Where a robot's cable conduit arches over the elbow, its clamp must stand well clear of the moving lower arm. Find the piece that holds it there. Take the centre of a milled pad on the elbow casting as the datum; the pad is 32 mm wide and 60 long, and has two M6 threads 28 apart on its long middle line. The clamp's base lies in a plane square to the pad and parallel to its length, 44 to one side of the centre, and the clamp points away from the pad. The base's centre is 131 along the length and 192 above the pad; if you look down on the pad with that way pointing up, the clamp lies to the left. Two M5 inserts in it are 28 apart, on a line across the conduit, which slopes down by 35° away from the pad. The swinging conduit pulls with up to 100 N. Spray reaches everything. 200 a year are built.

Pad and clamp lie in two planes at right angles, so one bend joins them: a 4 mm sheet of S355, laser cut, bent and powder coated. The foot is 60 mm square, with two 6.6 mm holes 28 apart for M6 screws.

From the foot's edge the upright leans over toward the clamp as a band about 70 mm wide, and ends in a corner round the clamp. Two 5.5 mm holes lie there, on a line across the conduit. Their screws come from behind, so the clamp is fitted before the bracket goes on.

The weakest section is the foot across its two holes, 46.8 mm wide. A sideways pull of 100 N acts about 190 mm above it: 19 N m over 46.8 × 4² / 6 = 125 mm³ is about 150 MPa. The bend, 60 mm wide, sees about 120 MPa, plus about 40 MPa of shear from the offset. S355 bears both. In 3 mm sheet the foot would see about 270 MPa.

CAD program (CadQuery, mm):

```python
"""Elbow bracket."""

import cadquery as cq

FRAME, BRACKET = 5, 4  # bent at an inside radius of one thickness
THREADS = {5: 5.5, 6: 6.6}  # ISO metric: clearance hole
ELBOW_CLAMP = (-44, 131, 192)  # it stands beyond the lower arm's outer face, and its mouth points away from it

(x, y, z), foot, half = ELBOW_CLAMP, 30, 26
corners = [(-foot, -1), (foot, -1), (foot, 16), (y + half, z - half), (y + half, z + half), (y - half, z + half), (-foot, 50)]

strip = (
    cq.Workplane("XZ", origin=(0, -2 * foot, 0))
    .moveTo(x, z + 2 * half)
    .lineTo(x, 2 * BRACKET)
    .tangentArcPoint((x + 2 * BRACKET, 0), relative=False)
    .lineTo(16, 0)
    .lineTo(16, BRACKET)
    .lineTo(x + 2 * BRACKET, BRACKET)
    .tangentArcPoint((x + BRACKET, 2 * BRACKET), relative=False)
    .lineTo(x + BRACKET, z + 2 * half)
    .close()
    .extrude(-(y + 2 * half + 2 * foot))
)
side = (
    cq.Workplane("YZ", origin=(x - 1, 0, 0))
    .polyline(corners)
    .close()
    .extrude(foot - x + 1)
    .edges("|X and (not <Z)")
    .fillet(5)
)
bracket_holes = (
    cq.Workplane("XY")
    .pushPoints([(0, -14), (0, 14)])
    .circle(THREADS[6] / 2)
    .extrude(FRAME, both=True)
)
clamp_holes = (
    cq.Workplane("YZ", origin=ELBOW_CLAMP)
    .polarArray(14, 90 - 35, 360, 2)
    .circle(THREADS[5] / 2)
    .extrude(FRAME, both=True)
)

result = strip.intersect(side).cut(bracket_holes).cut(clamp_holes)
```
